Join a robot's elbow fork to the tube of its forearm. Datum: the elbow axis and the arm's middle plane; x runs along the forearm and y at right angles to it.

- Fork: two plates whose inner faces are 25.5 mm off the plane. Each has M6 screws at x = 104 and 124, y = 13 and 43, which reach 11.8 mm inside its inner face. Each also has 5 mm dowels at (114, 9) and (114, 47), 8 mm deep.
- Tube: aluminium box, 30 mm high, 40 wide, 3 thick. It starts at (150, 16) and slopes 8° toward -y. M6 screws enter both its sides 14 and 32 mm from its end.
- A tool cradle hangs on an M12 bolt through the tube's side, 55 mm from its end.
- The upper arm's end sweeps a radius of 80 mm about the elbow, between the plates. Fully folded, the arm's middle line leaves the elbow 24° from x toward -y, and its near edge lies 40 mm from that line. At the other stop the line lies 66° from x toward +y, and the near edge is about 60 mm from it beside the fork's root.
- Moment at the tube's end, at the elbow's peak torque: up to 330 N m in the plane of the arm.
- Outdoors. 60 a year.

Two parallel plates have to meet a sloping box tube, and a heavy tool hangs close by. One block of 6061, milled from plate, does all three jobs without a weld that would soften the aluminium.

The body is 51 mm thick and fills the fork. It starts at x = 94, 14 mm clear of the upper arm's sweep. The arm's length comes closer: fully folded, it passes the block's lower corner by 2.7 mm, and at the other stop the upper corner by 5 mm. Each side has four M6 threads and two dowel holes. The dowels are 38 mm apart. If the screws slipped, each would carry about 4.3 kN.

A tenon 74 mm long, sloped by 8°, enters the tube. At 23.7 × 33.7 mm it has 0.15 mm of play all round. Its section modulus is 33.7 × 23.7² / 6 = 3,150 mm³, so 330 N m bends it with 105 MPa, under 40% of the yield.

The tenon also gives the M12 bolt a thread 33.7 mm long, of which it fills 22, where the tube's wall offers only 3. All cross holes lie on its neutral axis.

The part in build123d (millimetres):

```python
"""Forearm root."""

import math
from dataclasses import dataclass
from build123d import *

PZ = (0, 0, 1)
HERE = Location()
SIDES = (1, -1)
CUT = Mode.SUBTRACT
SHEET_2 = 2.28
TIGHT = 0.02
PITCH = {2.5: 0.45, 3: 0.5, 4: 0.7, 5: 0.8, 6: 1, 8: 1.25, 12: 1.75}  # ISO 261 coarse
CLEARANCE = {2.5: 2.9, 3: 3.4, 4: 4.5, 5: 5.5, 6: 6.6, 8: 9, 12: 13}  # ISO 273
CAP_HEAD = {2.5: 4.5, 3: 5.5, 4: 7, 5: 8.5, 6: 10, 8: 13}  # ISO 4762


@dataclass
class Screws:
    """Screws of one size. Their heads lie toward `way`, `sink` below the points."""
    size: str
    way: tuple
    points: list
    sink: float = 0

    def __post_init__(self):
        self.kind, thread = self.size.split(" M")
        self.d, self.length = map(float, thread.split("x"))
        self.seats = [Vector(p) - Vector(self.way) * self.sink for p in self.points]

    def clear(self):
        """Clearance holes, with their counterbores or countersinks."""
        drill(CLEARANCE[self.d], self.length, self.way, *self.seats)
        if self.sink:
            drill(CAP_HEAD[self.d] + 1, self.sink, self.way, *self.points)
        if self.kind == "ISO10642":
            with Locations(*[facing(p, -Vector(self.way)) for p in self.seats]):
                Cone(1.12 * self.d + 0.02, 0.5 * self.d, 0.62 * self.d + 0.02, align=ON_BASE, mode=CUT)

    def tap(self):
        """Tapped holes, four pitches deeper than the screws reach."""
        drill(self.d, self.length + 4 * PITCH[self.d], self.way, *self.seats)


ON_BASE = (Align.CENTER, Align.CENTER, Align.MIN)


def facing(point, way, x=None):
    """The place at a point whose z axis runs along `way`."""
    return Plane(origin=point, x_dir=x, z_dir=way).location


def spot(place, *point):
    """Where a point of a frame lies."""
    return (place * Pos(*point)).position


ARM_HALF = 25
JOINT_GAP = 0.5
FORK_HALF = 52
CHEEK_IN = ARM_HALF + JOINT_GAP
FORK_OUT = FORK_HALF - SHEET_2
TUBE = Pos(150, 16) * Rot(0, 0, -8)  # the forearm's tube, in the forearm
TUBE_H = 30
TUBE_W = 40
TUBE_WALL = 3
TOOL_PIVOT = 55
TENON_Y, TENON_Z = TUBE_H / 2 - TUBE_WALL - 0.15, TUBE_W / 2 - TUBE_WALL - 0.15
ROOT_SCREWS = {s: Screws("ISO4762 M6x25", (0, 0, s), [(x, y, s * FORK_OUT) for x in (104, 124) for y in (13, 43)], 11) for s in SIDES}
ROOT_DOWELS = [(114, 9), (114, 47)]
TUBE_SCREWS = {s: Screws("ISO7380 M6x12", (0, 0, s), [spot(TUBE, t, 0, s * TUBE_W / 2) for t in (14, 32, 248, 274)]) for s in SIDES}


def rod(d, length, way, *points, mode=Mode.ADD):
    with Locations(*[facing(p, way) for p in points]):
        Cylinder(d / 2, length, align=ON_BASE, mode=mode)


def drill(d, depth, way, *points):
    """Holes into a face that looks along `way`."""
    rod(d, depth, -Vector(way), *points, mode=CUT)


def block(xs, ys, zs, r=0, along="z", at=HERE, mode=Mode.ADD):
    """A block between limits, with the edges along one axis rounded."""
    plane, us, vs, ws = {"z": (Plane.XY, xs, ys, zs), "x": (Plane.YZ, ys, zs, xs), "y": (Plane.ZX, zs, xs, ys)}[along]
    with BuildSketch(Plane(at * plane.offset(min(ws)).location)) as section:
        with Locations((sum(us) / 2, sum(vs) / 2)):
            Rectangle(abs(us[1] - us[0]), abs(vs[1] - vs[0]))
        if r:
            fillet(section.vertices(), r)
    extrude(section.sketch, abs(ws[1] - ws[0]), mode=mode)


def belt_line(circles):
    """The taut line round circles (x, y, r), anticlockwise; r is negative in a hollow, and left out at a sharp corner."""
    circles = [(*c, 0)[:3] for c in circles]
    runs, edges = [], []
    for (x0, y0, r0), (x1, y1, r1) in zip(circles, circles[1:] + circles[:1]):
        slope = math.atan2(y1 - y0, x1 - x0) + math.asin((r0 - r1) / math.hypot(x1 - x0, y1 - y0))
        out = Vector(math.sin(slope), -math.cos(slope))
        runs.append((Vector(x0, y0) + out * r0, Vector(x1, y1) + out * r1))
    for (start, end), (onward, _) in zip(runs, runs[1:] + runs[:1]):
        edges.append(Edge.make_line(start, end))
        if (onward - end).length > 1e-6:
            edges.append(Edge.make_tangent_arc(end, end - start, onward))
    return Wire(edges)


def wrap(*circles, mode=Mode.ADD):
    """Sketches the face inside a taut line round circles."""
    add(Face(belt_line(circles)), mode=mode)


def outline(*corners, mode=Mode.ADD):
    """Sketches a polygon, anticlockwise, through corners (x, y) or (x, y, fillet radius)."""
    circles = []
    for before, corner, after in zip(corners[-1:] + corners[:-1], corners, corners[1:] + corners[:1]):
        here, r = Vector(corner[:2]), (*corner, 0)[2]
        a, b = (Vector(before[:2]) - here).normalized(), (Vector(after[:2]) - here).normalized()
        centre = here + (a + b) * (r / abs(a.cross(b).Z)) if r else here
        circles.append((centre.X, centre.Y, math.copysign(r, b.cross(a).Z)))
    wrap(*circles, mode=mode)


def on_tube(t, y, r=0):
    return (*tuple(spot(TUBE, t, y))[:2], r)


def thread(d, start, end, male=False, pitch=None):
    return {"male": male, "d": d, "pitch": pitch or PITCH[d], "from": list(start), "to": list(end)}


with BuildPart() as root:
    with BuildSketch():
        outline((94, 4, 3), on_tube(0, -TUBE_H / 2), on_tube(0, 38, 3), (94, 54, 3))
    extrude(amount=CHEEK_IN, both=True)
    block((0, 74), (-TENON_Y, TENON_Y), (-TENON_Z, TENON_Z), at=TUBE)
    drill(12, TUBE_W, PZ, spot(TUBE, TOOL_PIVOT, 0, TUBE_W / 2))
    for s in SIDES:
        drill(5 - TIGHT, 9, (0, 0, s), *[(*p, s * CHEEK_IN) for p in ROOT_DOWELS])
        ROOT_SCREWS[s].tap()
        TUBE_SCREWS[s].tap()

result = root.part
```
